Along the front of the headboard of a robot's cargo tray runs a steel angle, 492 mm long and 2 mm thick, whose upright leg is 38 mm high and whose level top leg reaches 22 mm forward from the upright leg's rear face; this part closes the hollow under the top leg at the front and at both ends. Two 20 mm square posts rise into that hollow from below, 113 mm to each side of the middle, with their front faces level with the top leg's edge. Brackets of the sensor mast's cage end 32 mm forward of that rear face. It meets rain, dust and passing hands, carries no cargo, and 40 are needed a year.

The open angle has sharp edges and screw ends that hands could catch. One folded strip covers all three open sides, so I cut it from 2 mm S235, the same steel and thickness as the angle it is welded to.

It is a shallow U, 496 mm long outside, with 24 mm returns. Inside it measures 492 mm, so it fits over the angle's ends, and its front lies against both posts. The returns reach back to the rear face of the upright leg. Its front stays 8 mm from the cage's brackets.

The strip is 36 mm high, 2 mm less than the angle. Its top edge then meets the lower edge of the top leg corner to corner, which leaves an open groove for the weld. The bottom stays open, to let the posts in and water out.

The model, in build123d:

```python
"""Headboard fascia, drawn where it sits on the robot: -x is forward, z is up and the middle is at y = 0.
The rear face of the angle's upright leg lies at x = -223, and the angle's top at z = 597."""

import math
from itertools import pairwise
from build123d import *

SHEET = 2
GAUGE = 3
RAIL_X0 = -245
TRAY_X0 = -220
BACKING_Z = 597
BACKING_Y = 246
BACKING_H = 38
UP = (0, 0, 1)


def bent(points, t):
    """The section of a sheet that follows the points and lies to their left; the inside radius is one thickness."""
    points = [Vector(p) for p in points]
    ways = [(b - a).normalized() for a, b in pairwise(points)]
    lefts = [Vector(-w.Y, w.X) for w in ways]
    edges = [Edge.make_line(p, p + n * t) for p, n in ((points[0], lefts[0]), (points[-1], lefts[-1]))]
    for depth in (0, t):
        last = points[0] + lefts[0] * depth
        for corner, (a, b), (m, n) in zip(points[1:], pairwise(ways), pairwise(lefts)):
            turn = math.atan2(a.cross(b).Z, a.dot(b))
            radius = 2 * t if turn > 0 else -t
            centre = corner - a * radius * math.tan(turn / 2) + m * radius
            arc = [centre - v * (radius - depth) for v in (m, (m + n).normalized(), n)]
            edges += [Edge.make_line(last, arc[0]), Edge.make_three_point_arc(*arc)]
            last = arc[2]
        edges.append(Edge.make_line(last, points[-1] + lefts[-1] * depth))
    face = Face(Wire.combine(edges)[0])
    return face if face.normal_at().Z > 0 else -face


x0, x1, y = RAIL_X0 - SHEET, TRAY_X0 - GAUGE, BACKING_Y + SHEET
with BuildPart() as fascia:  # closes the angle toward the mast and at both ends
    extrude(Pos(0, 0, BACKING_Z - BACKING_H) * bent([(x1, y), (x0, y), (x0, -y), (x1, -y)], SHEET), amount=BACKING_H - SHEET, dir=UP)

result = fascia.part
```
